A finger-pulled slide on the rim of a robot tool changer keeps the lock plate from turning back. It moves along a radius (distances from the changer's axis, z from the wrist body's front face) on a 5.96 mm post at z = −6, whose 9 x 4 mm head starts at 50 mm, and is kept upright by a 3 mm pin at z = −12 that ends at 35 mm. It carries a 2.5 x 8 mm lock pin at z = 0.7, whose tip rests on the plate's rim at 25 mm, drops 3 mm into a notch, and must pull back 1 mm beyond rest; a 7.5 mm coil spring round the post, 12 mm long at rest, pushes it in from the head. The body's rim is at 25 mm and the wrist adapter starts at z = −15, and nothing may pass 65 mm; a knock on the tip is 150 N. The run is 1,000 a year.

Fingers and a light spring are the only regular loads, so the block is milled from 6061-T6 flat bar and anodised. At rest its nose is 28 mm out, so the lock pin stands out 3 mm, and the nose meets the rim when the pin is home.

The post's hole has three steps. A 6 mm bore guides over the first 10 mm, a 7.8 mm bore houses the spring, and a 9.2 mm bore takes the post's head. The floor of the last one is 21 mm from the nose, so it meets the head after 1 mm of pull.

The outer end is forked by a 4 mm slot, which starts 6.3 mm from the nose. The guide pin reaches 10 mm in when the latch is home, and so runs out into this slot. The two pads measure 12 mm over both, with four grooves each for grip. The back stays at z = −14.5, 0.5 mm clear of a wide adapter.

The model, in CadQuery:

```python
"""Latch block. x runs outward from its nose, which is 28 mm from the changer's axis at rest; z = 0 is the wrist body's front face."""

import cadquery as cq

EDGE = 0.3  # chamfer at the mouth of each hole in the nose
BODY_D = 50
ROBOT_T = 15
PIN_L = 8
PIN_HOLE_D = 2.48
LATCH_NOSE = 28
LATCH_OUT = 1
LATCH_L, LATCH_FRONT = 29.5, 3.4
LATCH_BACK = 0.5 - ROBOT_T  # clear of a wrist adapter that is wider than the body
NOSE_T, NOSE_L, NOSE_BLEND, NOSE_TAPER = 8, 9, 1.5, 0.5
PADS_T, PAD_CORNER, PAD_EDGE = 12, 3.5, 0.2
FORK_W, FORK_ROOT = 4, 8.3
GRIP_W, GRIP_L, GRIP_DEPTH = 1.7, 11, 0.5
GRIP_X, GRIP_Z, GRIP_PITCH, GRIP_COUNT = 17.2, -2.8, 3.3, 4
LABEL_W, LABEL_L, LABEL_DEPTH = 4.5, 17.5, 0.5
LABEL_X, LABEL_Z = 19.5, -11.2
LOCK_PIN_Z, POST_Z, GUIDE_Z = 0.7, -6, -12
LOCK_HOLE_DEPTH = PIN_L - (LATCH_NOSE - BODY_D / 2)
GUIDE_CLEAR = 3.1
POST_BORE_D = 6
POST_SEAT, POST_L = 24, 26
SPRING_BORE_D, SPRING_FLOOR = 7.8, 10
POST_PROUD = POST_SEAT + POST_L - LATCH_NOSE
HEAD_BORE_D, HEAD_FLOOR = 9.2, POST_PROUD - LATCH_OUT  # its floor stops the pull


def grip_places():
    return [(GRIP_X + k * GRIP_PITCH, GRIP_Z) for k in range(GRIP_COUNT)]


def latch_side():
    """The block as seen on a finger pad: x outward, y along the changer's centre line."""
    return cq.Workplane("XZ").polyline(
        [(0, LATCH_BACK), (LATCH_L, LATCH_BACK), (LATCH_L, LATCH_FRONT), (NOSE_L, LATCH_FRONT), (0, LATCH_FRONT - NOSE_TAPER)]
    ).close()


block = latch_side().extrude(PADS_T / 2, both=True)
block = block.edges("|Y").edges(">X").edges("<Z").fillet(PAD_CORNER)

# The nose steps down from the finger pads, and a slot forks them
steps = (
    cq.Workplane("XY")
    .pushPoints([(NOSE_L / 2 - 1, NOSE_T / 2 + 2), (NOSE_L / 2 - 1, -NOSE_T / 2 - 2)])
    .rect(NOSE_L + 2, 4)
    .extrude(-LATCH_BACK, both=True)
    .edges("|Z")
    .fillet(NOSE_BLEND)
)
fork = (
    cq.Workplane("XY")
    .center(LATCH_L, 0)
    .slot2D(2 * (LATCH_L - FORK_ROOT) + FORK_W, FORK_W)
    .extrude(-LATCH_BACK, both=True)
)
block = block.cut(steps).cut(fork)
block = block.faces("<Y or >Y or <X").edges().chamfer(PAD_EDGE)

# Finger grooves and the label field
for way in (1, -1):
    pad = cq.Workplane("XZ", origin=(0, -way * PADS_T / 2, 0))
    grips = pad.pushPoints(grip_places()).slot2D(GRIP_L, GRIP_W, 90).extrude(-way * GRIP_DEPTH)
    label = pad.pushPoints([(LABEL_X, LABEL_Z)]).slot2D(LABEL_L, LABEL_W).extrude(-way * LABEL_DEPTH)
    block = block.cut(grips).cut(label)

# Holes in the nose
block = (
    block.faces("<X")
    .workplane(origin=(0, 0, 0))
    .pushPoints([(0, POST_Z)])
    .cskHole(POST_BORE_D, POST_BORE_D + 2 * EDGE, 90, depth=SPRING_FLOOR)
    .pushPoints([(0, GUIDE_Z)])
    .cskHole(GUIDE_CLEAR, GUIDE_CLEAR + 2 * EDGE, 90, depth=FORK_ROOT)
    .pushPoints([(0, LOCK_PIN_Z)])
    .cskHole(PIN_HOLE_D, PIN_HOLE_D + 2 * EDGE, 90, depth=LOCK_HOLE_DEPTH)
)

# Stepped bore from the outer end
spring_bore = (
    cq.Workplane("YZ", origin=(SPRING_FLOOR, 0, POST_Z))
    .circle(SPRING_BORE_D / 2)
    .extrude(LATCH_L - SPRING_FLOOR)
)
head_bore = (
    cq.Workplane("YZ", origin=(HEAD_FLOOR, 0, POST_Z))
    .circle(HEAD_BORE_D / 2)
    .extrude(LATCH_L - HEAD_FLOOR)
)
block = block.cut(spring_bore).cut(head_bore)

result = block
```
